This shaft carries a bought worm and joins it to a gearmotor, in the drive that swings a rescue robot's climbing lever. Measure everything along the axis from the worm's middle.

- Worm: bore 12 mm, from −14 to +25, with a 3 mm cross hole at +20.5.
- Motor shaft: 8 mm, entering from the plus side and ending at +16, with a 3 mm cross hole also at +20.5.
- Angular contact bearings: 10 × 19 × 5 from −31 to −26, and 12 × 21 × 5 from +26 to +31.

Peak torque is 3 N m. Peak thrust is 1,200 N, in either direction. The worm runs in grease in a closed case. The fitter has a small press and must be able to put the worm on after the shaft is in the motor-side bearing. We need 12 a year.

The shaft has to pass torque from an 8 mm motor shaft to a 12 mm worm, and thrust to a bearing at each end. I turn it from C45, 62 mm long.

The motor end is bored 8.02, 16 mm deep, leaving a 2 mm wall under the worm. One reamed 2.99 cross hole at +20.5 takes a 3 mm pin through worm, shaft and motor shaft. At 3 N m the pin sees 3,000 / 8 = 375 N on each side, or 53 MPa.

Thrust toward the motor goes through a 14.6 mm collar between worm and bearing. The other way, the pin passes 1,200 N to the shaft in two shear planes, 92 MPa with the torque's 250 N in each, and the step from 11.98 to 10 bears on the far ring.

The motor-side seat is 12.01, a press fit. Beyond the collar the shaft is 11.98 or less, so the worm slides on from the free end up to the collar.

The model, in build123d:

```python
"""Worm shaft."""

from types import SimpleNamespace
from build123d import *

WORM_HALF = 14
WORM_HUB_D = 18
WORM_PIN_AT = 20.5
BLOCK_FACE = 26
FLIPPER_MOTOR = SimpleNamespace(d=32, gear=34, can=50, brake=0, encoder=0, shaft=8, out=22, boss=16, pcd=26, screw=3)
DOWEL_TIGHT = -0.01
N7 = 0.01  # interference of the pressed bearing ring, which goes on with retaining compound and seats against the collar
HIGH = (Align.CENTER, Align.CENTER, Align.MAX)
CUT = Mode.SUBTRACT
X = Vector(1, 0, 0)
Z = Vector(0, 0, 1)


def on(point, way=Z):
    """A place whose z points that way."""
    return Location(Plane(Vector(point), z_dir=way))


def corners(profile):
    """The (diameter, z) corners of a turned outline; a third number chamfers its corner."""
    points = []
    for before, (d, z, *size), after in zip(profile[-1:] + profile, profile, profile[1:] + profile[:1]):
        here = Vector(d / 2, z)
        cut = [here + (Vector(n[0] / 2, n[1]) - here).normalized() * size[0] for n in (before, after)] if size else [here]
        points += [(round(2 * p.X, 4), round(p.Y, 4)) for p in cut]
    return points


def turned(profile, mode=Mode.ADD):
    with BuildSketch(Plane.XZ) as section:
        Polygon(*[(d / 2, z) for d, z in corners(profile)], align=None)
    revolve(section.sketch, Axis.Z, mode=mode)


def holes(places, d, depth):
    with Locations(*places):
        Cylinder(d / 2, depth, align=HIGH, mode=CUT)


WORM_BORE = 12
WORM_TO = BLOCK_FACE - 1
WORM_SHAFT = [(0, -BLOCK_FACE - 5), (10, -BLOCK_FACE - 5, 0.4), (10, -BLOCK_FACE), (WORM_BORE - 0.02, -BLOCK_FACE, 0.2), (WORM_BORE - 0.02, WORM_TO), (14.6, WORM_TO), (14.6, BLOCK_FACE),
              (12 + N7, BLOCK_FACE), (12 + N7, BLOCK_FACE + 5, 0.4), (FLIPPER_MOTOR.shaft + 0.02, BLOCK_FACE + 5, 0.4), (FLIPPER_MOTOR.shaft + 0.02, WORM_HALF + 1), (0, WORM_HALF + 1)]
WORM_PIN = on((WORM_HUB_D / 2, 0, WORM_PIN_AT), X)  # one cross pin through worm, shaft and the motor's shaft

with BuildPart() as shaft:
    turned(WORM_SHAFT)
    holes([WORM_PIN], 3 + DOWEL_TIGHT, WORM_HUB_D)

result = shaft.part
```
